On a folding drone arm this moving half of the joint holds a 28 mm tube that starts 11 mm out from the joint's face, where x = 0 and z is up; the rotor at x = 322 lifts with 65 N. The fixed half offers a 36 mm face, an M38 x 1.5 thread that ends at x = -11, a 7.1 mm gap between brake plates pressed together with 840 N, a 4 mm pin at x = -6, z = -12 and a stop 4.7 mm inboard of that pin for the arm folded 90° down; a locking sleeve presses on a 45° cone from 36 to 32 mm diameter between x = 4 and 6, then slides out along a 32 mm barrel to a collar at x = 32, with a 29.5 x 1.5 O-ring at x = 8.2 as its drag. A harness runs through a rubber bush of 11.5 mm bore, which needs a 14 mm hole, and 1,600 are made a year for outdoor use.

Cone and lug are rubbed each time the arm is folded, so I take 7075-T6, which is harder than common aluminium. It is anodised, because this alloy corrodes outdoors when bare. The body is turned, and the lug is milled from the same bar, so no joint lies between pin and tube.

The tube is bonded 32 mm deep in a 28.2 mm bore, which leaves a 0.1 mm glue line, and a 4 mm hole in the barrel's top takes a pin as a second hold. Where the tube starts, the 32 mm barrel carries 65 x 311 = 20 N m alone; its section modulus of 1,277 mm³ gives 16 MPa.

The lug is 7 mm wide, 0.1 mm less than the gap. Its flat underside, 4.7 mm from the pin, meets the stop when folded. A flat under the face clears the fixed half's thread in that position. Beyond x = 32 the outside steps down to 30.4 mm, as a seat for the collar. The end wall is 4 mm thick round the 14 mm passage.

The part in build123d (millimetres):

```python
"""Hinge socket."""

from build123d import *

PIVOT = (-6, -12)  # x, z of the hinge pin
PIN_D = 4
PIN_PLAY = 0.05
PASSAGE = 14
JOINT_D = 36
SOCKET_WALL = 4
LUG_W = 7
LUG_R = 4.6
LUG_UNDER = 4.7
SOCKET_FLAT = 2
SLEEVE = (-19.4, 11)
SLEEVE_TRAVEL = 21
ORING, ORING_X, GROOVE_W = (29.5, 1.5), 8.2, 2  # greased, 12% squeeze under the sleeve's lip in its last turn; the thread passes 2 clear of it
CONE = (4, 6)  # the seat that the sleeve presses on
SOCKET_D = 32
SOCKET_END = 43
SPIGOT_D = 30.4
SOCKET_PIN_X = 20
TUBE_X = 11  # where the tube starts
COLLAR_X = SLEEVE[1] + SLEEVE_TRAVEL
TUBE_D = 28
GLUE = 0.1
TUBE_SEAT = TUBE_D + 2 * GLUE
PLUG_BORE = 23
UP = (Align.CENTER, Align.CENTER, Align.MIN)


def half_section(points):
    """Half section of a turned piece along x, from (x, diameter) pairs."""
    with BuildSketch() as section:
        with BuildLine():
            Polyline([(x, d / 2) for x, d in points], close=True)
        make_face()
    return section.sketch


under, bore = PIVOT[1] - LUG_UNDER, TUBE_SEAT
groove = [(ORING_X - GROOVE_W / 2, SOCKET_D), (ORING_X - GROOVE_W / 2, ORING[0]), (ORING_X + GROOVE_W / 2, ORING[0]), (ORING_X + GROOVE_W / 2, SOCKET_D)]
outside = [(0, JOINT_D), (CONE[0], JOINT_D), (CONE[1], SOCKET_D), *groove, (COLLAR_X, SOCKET_D), (COLLAR_X, SPIGOT_D), (SOCKET_END - 0.3, SPIGOT_D), (SOCKET_END, SPIGOT_D - 0.6)]
inside = [(SOCKET_END, bore + 0.6), (SOCKET_END - 0.3, bore), (TUBE_X, bore), (TUBE_X, PLUG_BORE), (SOCKET_WALL, PLUG_BORE), (SOCKET_WALL, PASSAGE + 0.6), (SOCKET_WALL - 0.3, PASSAGE), (0, PASSAGE)]
with BuildPart() as socket:
    revolve(half_section(outside + inside), Axis.X)
    with Locations((SOCKET_FLAT, 0, under)):  # clears the fixed half's thread when folded
        Box(10, JOINT_D, 5, align=(Align.MAX, Align.CENTER, Align.MAX), mode=Mode.SUBTRACT)
    with BuildSketch(Plane.XZ):  # the lug
        with Locations((PIVOT[0] + 0.3, under + LUG_R)):
            Circle(LUG_R)
            Rectangle(-PIVOT[0] - 0.3, 2 * LUG_R, align=(Align.MIN, Align.CENTER))
        with Locations(PIVOT):
            Circle((PIN_D + PIN_PLAY) / 2, mode=Mode.SUBTRACT)
    extrude(amount=LUG_W / 2, both=True)
    with Locations((SOCKET_PIN_X, 0, 0)):
        Cylinder(PIN_D / 2, SOCKET_D, align=UP, mode=Mode.SUBTRACT)

result = socket.part
```
